Small rubber-tyred wheels hold the sheets down as they enter our laminator and again as they leave. Design the wheel body under the tyre. Each machine has eight, so 960 a year.

Four wheels share one axle, 24.95 mm in diameter, which turns with them. On the feed axle they stand 90 and 265 mm either side of the middle, on the exit axle 60 and 190 mm. They must be easy to place along the axle and then stay there.

The polyurethane tyre is cured onto the body; it is 16 mm wide, 50 mm inside and 60 mm outside. The sheets therefore pass 30 mm below the axle's centre. Nothing but the tyre may touch them, and nothing may stick out that could catch a lifted edge. Two springs of about 60 N press each axle down, which makes 30 N a wheel. The wheels step up onto every sheet that runs in under them.

The wheel has to be fixed to the axle, but a screw can't go through the tyre. So the body has a 16 mm wide rim for the tyre and, on one side, a hub 14 mm long with a radial M6 thread.

The hub is 45 mm across. That keeps it 7.5 mm above the sheets and gives 10 mm of wall round the bore. A 6 mm long set screw disappears in this wall, so no edge can catch on it. The screw hardly has to drive anything, since axle and wheels are turned by the sheets; it mainly keeps the wheel in its place.

The bore is 25 mm, 0.05 mm over the axle, so a wheel slides on by hand. Over its full length of 30 mm it sits square.

I chose aluminium because the wheels jump at every sheet's edge. One body weighs about 105 g, and eight in steel would add 1.6 kg. It is a plain turned part, and the same one fits both axles.

The part in FreeCAD (millimetres):

```python
"""Feed wheel."""

import FreeCAD as App
import Part
from FreeCAD import Vector

X, Y, Z = Vector(1, 0, 0), Vector(0, 1, 0), Vector(0, 0, 1)
WHEEL_RIM, WHEEL_W, WHEEL_HUB, WHEEL_SCREW_Y = 50, 16, (45, 22), 15

hub_d, hub_top = WHEEL_HUB
rim = Part.makeCylinder(WHEEL_RIM / 2, WHEEL_W, Z * (-WHEEL_W / 2))
hub = Part.makeCylinder(hub_d / 2, hub_top - WHEEL_W / 2, Z * (WHEEL_W / 2))
bore = Part.makeCylinder(25 / 2, WHEEL_W / 2 + hub_top + 2, Z * (-WHEEL_W / 2 - 1))
screw = Part.makeCylinder(6 / 2, WHEEL_RIM / 2, Z * WHEEL_SCREW_Y, Y)

wheel = rim.fuse(hub).removeSplitter().cut(bore).cut(screw)

result = wheel
Part.show(result)
```
